Between the broad foot of a lazy susan and its turning tray stands a pedestal, which also houses the tray's hub. Heights are from its seat on the foot.

- The foot is wood with its grain flat. It has a 64 mm centre hole, and a steel plate closes this 9 mm below the seat.
- Four 4 mm wood screws on an 88 mm circle come up through the foot and reach 27.5 mm above the seat. They hold plate and foot, and each may pull with 175 N.
- The hub turns inside: 46 mm across up to 40 mm high, then 78 mm across up to 58 mm.
- The tray's flat underside turns at 58 mm. Nothing may rub.
- The foot's plain top is 188 mm across.
- The style is that of about 1850, in red-brown wood, for heated rooms. We need 60 a year.

I turn this from a glued mahogany block with the grain upright. It is 56.5 mm high, which leaves 1.5 mm under the tray.

The well is 50 mm across, 2 mm clear of the hub all round. It opens to 82 mm over the top 18 mm for the wide part, with 1.5 mm below that. The drum is 110 mm across, so 14 mm of wood remains round the mouth.

Below, a spigot of 63 mm centres the pedestal in the foot. It stays dry and has 1 mm of play, because the two grains cross. It is 5.5 mm long and stops 3.5 mm above the plate.

The screws run into end grain, which holds less well than side grain, so the pilots are 28 mm deep and use the full length offered. They end 10.5 mm below the mouth's floor. The outside flares through a cove to a 158 mm plinth.

CAD program (CadQuery, mm):

```python
"""Pedestal."""

import cadquery as cq

BUSH_D = 46
FLANGE_D, FLANGE_T = 78, 18
SCREW_PILOT = 2.8
BASE_SCREWS = 4
BASE_RING = 44
BASE_PILOT = 28
SPIGOT_D, SPIGOT_L, SPIGOT_PLAY = 64, 5.5, 1  # dry and loose, since the grain of foot and pedestal crosses
PEDESTAL_H, DRUM_R, DRUM_Z = 56.5, 55, 36
WELL_D, MOUTH_D, MOUTH_DEPTH = BUSH_D + 4, FLANGE_D + 4, FLANGE_T  # room round the bush and its flange
SPIGOT_R = (SPIGOT_D - SPIGOT_PLAY) / 2

pedestal = (
    cq.Workplane("XZ")
    .moveTo(0, -SPIGOT_L)
    .lineTo(SPIGOT_R - 1, -SPIGOT_L)
    .lineTo(SPIGOT_R, 1 - SPIGOT_L)
    .lineTo(SPIGOT_R, 0)
    .lineTo(79, 0)
    .lineTo(79, 2.5)
    .lineTo(77.5, 2.5)
    .lineTo(77.5, 4.5)
    .radiusArc((73, 9.5), -5.1)
    .lineTo(73, 12.5)
    .radiusArc((DRUM_R, DRUM_Z), 24.5)
    .lineTo(DRUM_R, PEDESTAL_H)
    .lineTo(0, PEDESTAL_H)
    .close()
    .revolve(360, (0, 0, 0), (0, 1, 0))
)

pedestal = (
    pedestal.copyWorkplane(cq.Workplane("XY", origin=(0, 0, PEDESTAL_H)))
    .cboreHole(WELL_D, MOUTH_D, MOUTH_DEPTH)
)

screws = (
    cq.Workplane("XY")
    .polarArray(BASE_RING, 0, 360, BASE_SCREWS)
    .circle(SCREW_PILOT / 2)
    .extrude(BASE_PILOT)
)

result = pedestal.cut(screws)
```
